Design a cover for the small circuit board that runs a drone's leg servos. The board stands upright on the flat cheek of a leg bracket. Datum: board centre on the cheek's face, x outward, y up, z away from the cheek, in mm.
- The board is 53 × 29 × 1.6, on spacers 4.4 high, held with the cover by two M2.5 screws at (±21, 9).
- Keep 7 free above the board for its parts.
- Four plugs go in at the lower edge, at x = −20, −10.5, 0 and 12. They must come out with the cover on.
- A screw head, 10 across, sits on the cheek at (−38, −12).
- Rain and spray come from above and the sides; water must not collect.
- 300 a year.

Only 300 are needed, and the part is a small box with posts inside, so it is printed in PA12 powder with no tool.

The case measures 58 × 34 × 15.5 mm with 1.6 mm walls. That leaves 0.9 mm round the board and 7.9 mm above it. Its left edge stops 4 mm short of the neighbouring screw head.

Two 6 mm posts come down from the roof to the board's face, 6.0 mm from the cheek. The same screws run through posts, board and spacers, so they clamp the board and hold the cover at once.

The lower long side is open from x = −25 to 18, over the full inner height. All four plugs pass there, and since that side faces down, water drains out by the same way. Apart from the two screw holes, the roof and the other three sides are closed.

CAD program (build123d, mm):

```python
"""Gear case."""

from math import radians, tan
from build123d import *

CLEAR = {2.2: 2.5, 2.5: 2.9, 2.9: 3.2, 3: 3.4, 4: 4.5}  # clearance hole for each screw
BOARD_T = 1.6
GEAR_CASE, GEAR_AT, GEAR_SCREWS, GEAR_GAP = (58, 34, 15.5), (38, 12), [(17, 21), (59, 21)], 4.4
GEAR_PLUGS = (-20, -10.5, 0, 12)
UP, DOWN = (0, 0, 1), (0, 0, -1)
CUT = Mode.SUBTRACT


def peg(at, way, d, length, taper=0, mode=Mode.ADD):
    """Adds a round peg to the open part, or cuts a hole; with taper it narrows along its way."""
    plane = Plane(at, z_dir=way)
    tip = d / 2 - length * tan(radians(taper))
    add(Solid.make_cone(d / 2, tip, length, plane) if taper else Solid.make_cylinder(d / 2, length, plane), mode=mode)


def block(x, y, z, mode=Mode.ADD):
    """Adds a block between these limits to the open part, or cuts it."""
    add(Solid.make_box(*(abs(b - a) for a, b in (x, y, z)), Plane((min(x), min(y), min(z)))), mode=mode)


def outline(points, radius=0):
    with BuildSketch(mode=Mode.PRIVATE) as shape:
        clockwise = sum((b[0] - a[0]) * (b[1] + a[1]) for a, b in zip(points, [*points[1:], points[0]])) > 0
        Polygon(*(points[::-1] if clockwise else points), align=None)
        if radius:
            fillet(shape.vertices(), radius)
    return shape.sketch


def oblong(a, b, radius=0):
    return outline([(a[0], b[0]), (a[1], b[0]), (a[1], b[1]), (a[0], b[1])], radius)


def centred(size, less=0, radius=0):
    return oblong((less - size[0] / 2, size[0] / 2 - less), (less - size[1] / 2, size[1] / 2 - less), radius)


GEAR_HOLES = [(x - GEAR_AT[0], z - GEAR_AT[1]) for x, z in GEAR_SCREWS]
GEAR_WALL = 1.6

roof, seat = GEAR_CASE[2] - GEAR_WALL, GEAR_GAP + BOARD_T
with BuildPart() as case:
    extrude(centred(GEAR_CASE, 0, 3.5), amount=GEAR_CASE[2])
    chamfer(case.edges().group_by(Axis.Z)[-1], 0.6)
    extrude(centred(GEAR_CASE, GEAR_WALL, 2), amount=roof, mode=CUT)
    block((GEAR_PLUGS[0] - 5, GEAR_PLUGS[-1] + 6), (-GEAR_CASE[1] / 2, 4 - GEAR_CASE[1] / 2), (0, roof), CUT)  # way for the plugs
    for x, y in GEAR_HOLES:
        peg((x, y, roof), DOWN, 6, roof - seat)
        peg((x, y, seat), UP, CLEAR[2.5], GEAR_CASE[2], mode=CUT)

result = case.part
```
